Design the closing part of a small servo's case, below its motor and circuit board.

- Datum: the seam with the middle case, z up, x toward the lead. The outline there is 23.3 x 12 mm and must pass a 23.5 x 12.5 window. There is 9.7 mm of room below.
- The middle case has a locating lip, 0.45 thick and 0.6 deep, inside its motor end (5.6 long, in the middle) and both sides (10.4 long, centred on x 3.2).
- Motor: 10 mm round, flats 8 apart across x, at x -5.7, down to z -5.7.
- Board: 18 x 9.4 mm, underside at z -6.5, solder tails 0.35 below. It hangs on its components and may be knocked.
- Lead end: a tongue, 5.87 wide at the seam and 5.7 at its tip, reaches z -4.95. It holds a soft collar 1.9 high whose top is at z -3.45, and which must be squeezed to 1.6.
- Four screws, 1 x 18, heads 1.9 x 0.8, at ±10.35, ±4.7. They must reach 11 mm above the seam and clamp the whole case.
- Dusty use; 200,000 a year.

This is a tub 7.9 mm deep, injection moulded in PBT-GF30 with 1° of draft from the seam. The general wall is 1 mm. Beside the motor it is relieved to about 0.8 mm, since a 10 mm motor in a 12 mm case, with play and draft, leaves no more.

The screw heads seat at z -7.0, which leaves 11 mm of each screw above the seam. Open corner recesses 0.9 mm deep keep the heads inside the base. Each passage narrows to 1.15 mm half way.

A shallow tray in the floor gives the solder tails 0.25 mm of air. Four ledges stand 0.2 mm under the board, so they touch it only in a knock.

A step along the inner edge takes the middle case's lip with 0.1 mm of play and makes dust turn a corner there. Beside the motor, at the screws and at the lead end there is no step, and the seam is only two flat faces clamped together. The end-wall slot is 5.9 mm wide at its floor, which lies at z -5.05. From there to the collar's top is 1.6 mm, so closing the case squeezes the collar onto the wires.

The slot has no lead-ins at its mouth. At 0.3 mm they would leave a hole 0.4 mm wide and 0.3 mm high on each side of the tongue, straight through the wall at the seam, which is too open for dusty use. The slot's draft alone gives the tongue's tip 0.19 mm a side to enter. The gap beside the closed tongue is 0.1 mm, and most dust is finer than that, so the tongue's edges get a film of silicone grease before the case is closed.

The part in CadQuery (millimetres):

```python
"""Bottom case. Origin at the lower seam."""

from math import radians, sqrt, tan
import cadquery as cq

LENGTH = 23.3
WIDTH = 12
BOTTOM_H = 7.9
MIDDLE_H = 7.8
DRAFT, RIB_DRAFT = 1, 0.5
CORNER_R = 0.5
BASE_EDGE_R = 0.3
SEAM_BEVEL = 0.1
WALL = 1
INSIDE_R = 0.3
FLOOR_R = 0.25
SEAM_PLAY, LIP_H, REBATE_W = 0.1, 0.6, 0.55
END_STEP_L, SIDE_STEP_L, SIDE_STEP_X = 5.8, 10.6, 3.2
DECK_T = 1.5
TRAY_DEPTH = 0.2
RECESS_L, RECESS_H = 2.4, 0.9
SCREW_X = 10.35
SCREW_Y, POST_R, POST_CORNER_R = 4.7, 1.25, 1
SCREW_HOLE_D = 1.15
PIN_X = 0
MOTOR_PINION_TEETH, FIRST_WHEEL_TEETH, GEAR_MODULE = 9, 48, 0.2
FACE_GAP = 0.2
MOTOR_D = 10
MOTOR_FLATS = 8
MOTOR_L = 12
SEAT_PLAY = 0.1
BOARD_L = 18
BOARD_W = 9.4
BOARD_T = 0.8
LEDGE_PITCH, LEDGE_L, LEDGE_W, LEDGE_GAP = 15.4, 1.2, 0.55, 0.2
LEAD_Z = 3.8
COLLAR_H = 1.9
TONGUE_W = 5.7
SLOPE = tan(radians(DRAFT))
DECK_Z = BOTTOM_H + MIDDLE_H
MOTOR_X = PIN_X - (MOTOR_PINION_TEETH + FIRST_WHEEL_TEETH) * GEAR_MODULE / 2
MOUNT_Z = DECK_Z - DECK_T  # the deck's underside, which motor and potentiometer stand against
BOARD_Z = MOUNT_Z - MOTOR_L - BOARD_T
COLLAR_X = LENGTH / 2 - (BOTTOM_H - LEAD_Z) * SLOPE - WALL / 2
SLOT_DEPTH = BOTTOM_H - LEAD_Z + COLLAR_H / 2
SCREWS = [(sx * SCREW_X, sy * SCREW_Y) for sx in (-1, 1) for sy in (-1, 1)]


def level(z):
    return cq.Workplane("XY", origin=(0, 0, z))


def under(z):
    """The level z with its normal downward."""
    return cq.Workplane(cq.Plane((0, 0, z), (1, 0, 0), (0, 0, -1)))


def room(mouth, length, width, depth):
    """The drafted inside of a case part, with a post round the screw in each corner."""
    post_x, post_y = SCREW_X - POST_R, SCREW_Y - POST_R
    outline = (
        cq.Sketch()
        .rect(length - 2 * WALL, 2 * post_y)
        .rect(2 * post_x, width - 2 * WALL)
        .clean()
        .reset()
        .vertices("<X or >X or <Y or >Y")
        .fillet(INSIDE_R)
        .reset()
        .vertices(cq.selectors.BoxSelector((-post_x - 0.01, -post_y - 0.01, -1), (post_x + 0.01, post_y + 0.01, 1)))
        .fillet(POST_CORNER_R)
        .reset()
    )
    inside = mouth.placeSketch(outline).extrude(depth, taper=DRAFT)
    return inside.faces("<Z").edges().fillet(FLOOR_R)


def motor_outline(z, play=0):
    r, flat = MOTOR_D / 2 + play, MOTOR_FLATS / 2 + play
    y = sqrt(r**2 - flat**2)
    return (
        cq.Workplane("XY", origin=(MOTOR_X, 0, z))
        .moveTo(flat, -y)
        .lineTo(flat, y)
        .threePointArc((0, r), (-flat, y))
        .lineTo(-flat, -y)
        .threePointArc((0, -r), (flat, -y))
        .close()
        .val()
    )


def slot_outline(width, floor, mouth):
    """A drafted slot across the end wall, from its floor to its mouth. A lead-in there would let dust in beside the tongue."""
    half = width / 2 + abs(mouth - floor) * SLOPE
    side = [(width / 2, floor), (half, mouth)]
    return (
        cq.Workplane("YZ", origin=(COLLAR_X, 0, 0))
        .polyline(side + [(-y, z) for y, z in reversed(side)])
        .close()
    )


def screw_passage(z0, z1):
    """A clearance hole, drafted from both ends to its narrowest half way."""
    waist = SCREW_HOLE_D / 2
    mouth = waist + (z1 - z0) / 2 * tan(radians(RIB_DRAFT))
    return (
        cq.Workplane("XZ")
        .polyline([(0, z0), (mouth, z0), (waist, (z0 + z1) / 2), (mouth, z1), (0, z1)])
        .close()
        .revolve(360, (0, 0, 0), (0, 1, 0))
    )


floor, board = WALL - BOTTOM_H, BOARD_Z - BOTTOM_H
case = (
    under(0)
    .placeSketch(cq.Sketch().rect(LENGTH, WIDTH).vertices().fillet(CORNER_R).reset())
    .extrude(BOTTOM_H, taper=DRAFT)
    .faces("<Z")
    .edges()
    .fillet(BASE_EDGE_R)
    .faces(">Z")
    .edges()
    .chamfer(SEAM_BEVEL)
)
case = case.cut(room(under(0), LENGTH, WIDTH, -floor))

# The step of the lower seam: along the motor's end wall and both sides, clear of the screw posts and the motor
inset = 2 * (WALL - REBATE_W)
step_h = LIP_H + 2 * SEAM_PLAY
end_step_x = (LENGTH - inset) / 2
end_step = under(0).center(-end_step_x / 2, 0).rect(end_step_x, END_STEP_L).extrude(step_h)
side_step = under(0).center(SIDE_STEP_X, 0).rect(SIDE_STEP_L, WIDTH - inset).extrude(step_h)
case = case.cut(end_step.union(side_step))

# Room for the motor's round sides
seat_z = board + BOARD_T - FACE_GAP
seat = cq.Solid.makeLoft(
    [
        motor_outline(seat_z, SEAT_PLAY),
        motor_outline(seat_z + BOTTOM_H, SEAT_PLAY + BOTTOM_H * tan(radians(RIB_DRAFT))),
    ],
    True,
)
case = case.cut(cq.Workplane(obj=seat))

# Tray under the solder joints, and ledges that catch the board in a knock; it hangs on the motor's tags and the potentiometer's legs
tray = (
    level(floor)
    .rect(BOARD_L - WALL, BOARD_W - 2 * (LEDGE_W + SEAM_PLAY))
    .extrude(-TRAY_DEPTH)
    .edges("|Z")
    .fillet(POST_CORNER_R)
)
ledges = (
    level(floor)
    .rarray(LEDGE_PITCH, BOARD_W, 2, 2)
    .rect(LEDGE_L, 2 * LEDGE_W)
    .extrude(board - LEDGE_GAP - floor)
)
case = case.cut(tray).union(ledges)

# Slot for the middle case's tongue, whose edges are greased against dust; only its floor meets the lead's collar
case = case.cut(slot_outline(TONGUE_W + 2 * SEAM_PLAY, -SLOT_DEPTH, 0).extrude(WALL, both=True))

# Open corner recesses for the screw heads
recesses = (
    level(-BOTTOM_H)
    .rarray(LENGTH, WIDTH, 2, 2)
    .rect(2 * RECESS_L, 2 * RECESS_L)
    .extrude(RECESS_H)
    .edges("|Z")
    .fillet(POST_CORNER_R)
)
case = case.cut(recesses)
passage = screw_passage(RECESS_H - BOTTOM_H, 0)
for x, y in SCREWS:
    case = case.cut(passage.translate((x, y, 0)))

result = case
```
